A safety relay in a mobile robot lies on its side on a removable floor hatch, and leaves the robot with it. This part holds the relay's short upright DIN rail.

- Datum: x = 0 at the rail's back, the relay on the plus side; z = 0 on the hatch; mm.
- Hatch: M4 threads at x = -12, y = ±16.
- Rail: 38 long, standing on the hatch, with one upright slot for M4 screws at heights 15 and 28, y = 0.
- Relay and rail: 0.26 kg, centred about 64 from the rail's back. The relay lies right down on the hatch.
- The hatch passes an opening whose edges lie at x = -30 and y = ±52.
- Bumps of 5 g; dry air; 200 a year.

With the relay lying on the hatch, a foot can only point away from it. That makes a simple angle: a leg 38 mm high, as tall as the rail, and a foot reaching 26 mm back, which passes the opening with 4 mm to spare.

Strength is no issue. At 5 g the relay bends the leg with 0.8 N m, or 7 MPa. The thickness comes from the rail's two screws, which thread straight into the leg: 4 mm of S235 gives M4 more than five turns, and no nut is needed behind. Two screws, one above the other, also keep the rail upright.

The part is laser-cut and folded once, at an inside radius of 4 mm. The bend ends 8 mm behind the rail's face, so the heads of the foot screws, at 12 mm, just sit flat. Holes are drilled after folding, as those in the foot begin less than 2 mm from the bend and would be pulled out of round; the rail's height is safe anyway, since it stands on the hatch and has an upright slot. It is 44 mm wide, 6 mm beyond each foot screw.

CAD program (build123d, mm):

```python
"""Relay bracket. x = 0 is the face that the rail is screwed to."""

from build123d import *

CLEAR = {3: 3.4, 4: 4.5, 5: 5.5, 6: 6.6, 8: 9}  # ISO 273 medium


def four(x, y, cx=0, cy=0):
    return [(cx + i * x, cy + j * y) for j in (-1, 1) for i in (-1, 1)]


BRIDGE_T, BRIDGE_BEND_R = 4, 4
DRIVER_SCREWS = four(62, 16)
RAIL_L = 38
RAIL_X = -50
RAIL_SCREWS = [(0, 15), (0, 28)]
RELAY_FOOT, RELAY_BRACKET_W = 26, 44
RELAY_SCREWS = [(x - RAIL_X, y) for x, y in DRIVER_SCREWS if x < 0]  # the hatch's two threads behind the rail; DRIVER_SCREWS and RAIL_X count from the hatch's middle


def circles(points, d, mode=Mode.SUBTRACT):
    """Circles in the open sketch."""
    with Locations(*points):
        Circle(d / 2, mode=mode)


def strip(line, t, r):
    """The section of a folded sheet, from the corners of its middle line."""
    with BuildSketch(mode=Mode.PRIVATE) as section:
        with BuildLine():
            FilletPolyline(*line, radius=r + t / 2)
        trace(line_width=t)
    return section.sketch


half = BRIDGE_T / 2
with BuildPart() as piece:
    extrude(Plane.XZ * strip([(-half, RAIL_L), (-half, half), (-RELAY_FOOT, half)], BRIDGE_T, BRIDGE_BEND_R), amount=RELAY_BRACKET_W / 2, both=True)
    with Locations(*RELAY_SCREWS):
        Hole(CLEAR[4] / 2)
    with BuildSketch(Plane.YZ):
        circles(RAIL_SCREWS, 4, Mode.ADD)
    extrude(amount=-BRIDGE_T, mode=Mode.SUBTRACT)

result = piece.part
```
